This plate closes the top of a robot's welded frame and carries its skin and, on 28 mm bosses at (±346.4, ±362) from the vehicle's centre, welded to it and to the webs beside them, a pallet conveyor that presses each front boss with 9.4 kN and lifts each rear one with 2.1 kN; 120 a year. Webs with 30 mm tabs meet it at y ±235 (tabs at x -400, -190, 190, 448), y ±453.7 (x ±240), x ±330 and x ±577.4 (y ±120); the wheel rockers' pivot cheeks are welded under it without tabs, at y ±295.2 and ±404.8 from x -328 to -246, with a cross web at x -270 from y ±237 to ±452; and M5 screws hold deck and covers at (±590, ±200), (±510, ±432), (±100, ±432), (±622, ±290), (±622, ±170), (±590, ±461), (±330, ±461) and x -240, -40, 160 on y ±461. Scanner brackets hang at (536, 426), (536, 456) and diagonally opposite, trays 200 x 390 at x -448, 188, 448 and 227 x 424 at -182 drop in from above, and 40 mm rubber stops strike from below at (-485, ±350) and (-55, ±350).

Everything here depends on position, so I cut the whole top from one 4.76 mm S235 sheet, 1280 x 936. The laser places twenty tab slots in one go, and they hold the webs square for welding.

Four middle windows, 436 mm wide, let the trays drop in; the tightest gap, at one end of a 200 mm tray, is 4 mm. Eight side windows save weight. I leave whole strips between them where something pushes: from x -90 to -20 and behind -450 for the rubber stops, and round the four bosses, at the rear as far as x -220, over the pivot cheeks. The boss holes are 28.3 mm and lie close beside the webs at x ±330, so the conveyor's load goes straight into an upright plate and not into the sheet.

The 34 screw holes for deck and covers are tapped M5, with six turns in this thickness, after welding. The four bracket screws come from above and are countersunk, because deck and covers lie flat on the plate.

The part in CadQuery (millimetres):

```python
"""Top plate."""

import cadquery as cq

T35 = 3.42
T5 = 4.76
CLEAR = {3: 3.4, 4: 4.5, 5: 5.5, 6: 6.6, 8: 9, 10: 11, 12: 13.5}  # clearance holes; a hole at a thread's own size is tapped
SIDES = (1, -1)  # left, right
ENDS = (1, -1)  # front, rear
CORNERS = [(end, side) for end in ENDS for side in SIDES]
WAIST_X = {1: 225, -1: 305}  # how far the waist reaches to the front and to the rear
SEAM_X = {end: WAIST_X[end] - 13 for end in ENDS}
SIDE_X = (SEAM_X[1] - SEAM_X[-1]) / 2  # middle of the side panel
RIM_X, RIM_Y = 622, 461
UPPER_SCREWS = [(RIM_X, 290), (590, RIM_Y), (330, RIM_Y)]
END_SCREWS = (-170, 170)
SIDE_SCREWS = (-200, 0, 200)
DECK_SCREWS = [(end * x, side * y) for end, side in CORNERS for x, y in ((590, 200), (510, 432), (100, 432))]
TOP_X, TOP_Y = 640, 468
RAIL_Y = 235
BULKHEAD_X = 330
END_X = 575
WALL_Y = 452
TAB, TAB_PLAY = 30, 0.4
RAIL_TABS, BULKHEAD_TABS, WALL_TABS = (-400, -190, 190, 448), (-120, 120), (-240, 240)
BOSS_SPIGOT = 28
MOUNT_X = BULKHEAD_X + (T5 + BOSS_SPIGOT) / 2
MOUNT_Y = 362
HANGER_SCREWS = [(536, 426), (536, 456)]


def window(x0, x1, y0, y1, r=15):
    return (
        cq.Workplane("XY")
        .center((x0 + x1) / 2, (y0 + y1) / 2)
        .rect(abs(x1 - x0), abs(y1 - y0))
        .extrude(T5)
        .edges("|Z")
        .fillet(r)
    )


def countersink(body, places, m):
    """Seats for ISO 10642 heads."""
    return body.pushPoints(places).cskHole(CLEAR[m], 2 * 1.12 * m, 90)


def tab_slots(body):
    return (
        body.pushPoints([(x, side * RAIL_Y) for side in SIDES for x in RAIL_TABS])
        .rect(TAB + 2 * TAB_PLAY, T5 + TAB_PLAY)
        .cutThruAll()
        .pushPoints([(x, side * (WALL_Y + T35 / 2)) for side in SIDES for x in WALL_TABS])
        .rect(TAB + 2 * TAB_PLAY, T5)
        .cutThruAll()
        .pushPoints([(side * x, y) for side in SIDES for x in (BULKHEAD_X, END_X + T5 / 2) for y in BULKHEAD_TABS])
        .rect(T5 + TAB_PLAY, TAB + 2 * TAB_PLAY)
        .cutThruAll()
    )


plate = cq.Workplane("XY").rect(2 * TOP_X, 2 * TOP_Y).extrude(T5).edges("|Z").fillet(20)
for x0, x1 in ((-556, -344), (-310, -62), (78, 310), (344, 556)):
    plate = plate.cut(window(x0, x1, -218, 218, 10))
for side in SIDES:
    for x0, x1 in ((-450, -385), (-220, -90), (-20, 295), (395, 510)):
        plate = plate.cut(window(x0, x1, side * 260, side * 412))

plate = (
    plate.faces(">Z")
    .workplane(origin=(0, 0, T5))
    .rarray(2 * MOUNT_X, 2 * MOUNT_Y, 2, 2)
    .hole(BOSS_SPIGOT + 0.3)
    .pushPoints(DECK_SCREWS + [(end * x, side * y) for end, side in CORNERS for x, y in UPPER_SCREWS])
    .hole(5)
    .pushPoints([(end * RIM_X, y) for end in ENDS for y in END_SCREWS] + [(SIDE_X + x, side * RIM_Y) for x in SIDE_SCREWS for side in SIDES])
    .hole(5)
)
plate = tab_slots(plate)
plate = countersink(plate, [(end * x, end * y) for end in ENDS for x, y in HANGER_SCREWS], 5)

result = plate
```
